An energy chain brings an air hose and two wires to the top of a gantry robot's moving ram. It hangs beside the ram, and something on top has to hold its upper end.

Take the ram's axis as datum. The ram ends in a flat plate, 390 mm across and 220 mm deep, with a 50 mm hole in the middle through which hose and lead go down. Screw heads stand on it 168 mm either side and 45 mm in front, and an earth screw 130 mm left and 60 mm in front; all must stay accessible. The chain's axis is 305 mm left and 218 mm in front. Its end bracket is screwed to a steel tab, 120 mm wide, that is welded under the new part, and the lines, 5 to 10 mm thick and 17 mm apart, come up through it. Chain and lines weigh 5 kg, and pull with up to 250 N when the ram brakes hard.

The chain hangs off to one side and in front, so the plate is L-shaped: a tongue over the ram, and an arm reaching left. The tongue is 144 mm wide, which keeps it clear of the earth screw and the other heads. Four M8 screws hold it, and a 44 mm bore sits over the ram's hole.

The arm is 153 mm deep and 6.35 mm thick. With 250 N at 233 mm from the tongue it sees 58 N·m, or 57 MPa, and dips about 1.5 mm. The tongue twists where it overhangs the ram's plate, and adds about 2 mm. That is harmless for a chain and only happens in a hard stop.

A slot of 80 x 34 mm lies over the chain's axis and passes all three lines side by side, with room for a rubber edge strip.

I laser-cut the plate from S235 in one piece. Its outer corners are rounded to 6 mm and the rims chamfered, because people reach in here to fit the lines.

The model, in build123d:

```python
"""Chain plate."""

import math
from build123d import *

T6 = 6.35
TUBE = 203.2
CLEAR = {5: 5.5, 6: 6.6, 8: 9, 10: 11, 12: 13.5, 16: 18, 20: 22}  # clearance holes, ISO 273 medium, but 0.5 wider for M16
EDGE_BREAK = 0.4  # chamfer on the cut edges that a hand meets


def pair(size, middle=0):
    return [middle - size, middle + size]


def grid(xs, ys):
    return [(x, y) for x in xs for y in ys]


LINK = 80
LINK_R = 30
BEND_LINKS = 5
BEND = 180 / BEND_LINKS
CHAIN_RISE = LINK / math.tan(math.radians(BEND / 2))  # from run to run
OUTLET_R = 8
RAM_GAP = 13
RAM_AHEAD = RAM_GAP + TUBE / 2
Z_CHAIN_X = -305
Z_TAB_Y = -56
CHAIN_PLATE_BORE = 44
CHAIN_PLATE = [(-387, -280), (72, -280), (72, 70), (-72, 70), (-72, -127), (-387, -127)]
CHAIN_PLATE_SCREWS = grid(pair(52), pair(50))
CHAIN_PLATE_SLOT = (80, 34)
CHAIN_LIFT = LINK_R + 0.1
Z_CHAIN_FRONT = Z_TAB_Y - CHAIN_LIFT - CHAIN_RISE + RAM_AHEAD  # the front run's axis, from the ram's


def break_edges(piece, axis=Axis.Z, size=EDGE_BREAK):
    """Chamfers both outer rims of the plate, bar or tube that is being built."""
    faces = piece.faces().sort_by(axis)
    chamfer(faces[0].outer_wire().edges() + faces[-1].outer_wire().edges(), size)


with BuildPart() as plate:
    with BuildSketch() as outline:
        Polygon(*CHAIN_PLATE, align=None)
        fillet(outline.vertices(), 6)
        with Locations((Z_CHAIN_X, Z_CHAIN_FRONT)):
            RectangleRounded(*CHAIN_PLATE_SLOT, OUTLET_R, mode=Mode.SUBTRACT)
    extrude(amount=T6)
    break_edges(plate)
    Hole(CHAIN_PLATE_BORE / 2)
    with Locations(*CHAIN_PLATE_SCREWS):
        Hole(CLEAR[8] / 2)

result = plate.part
```
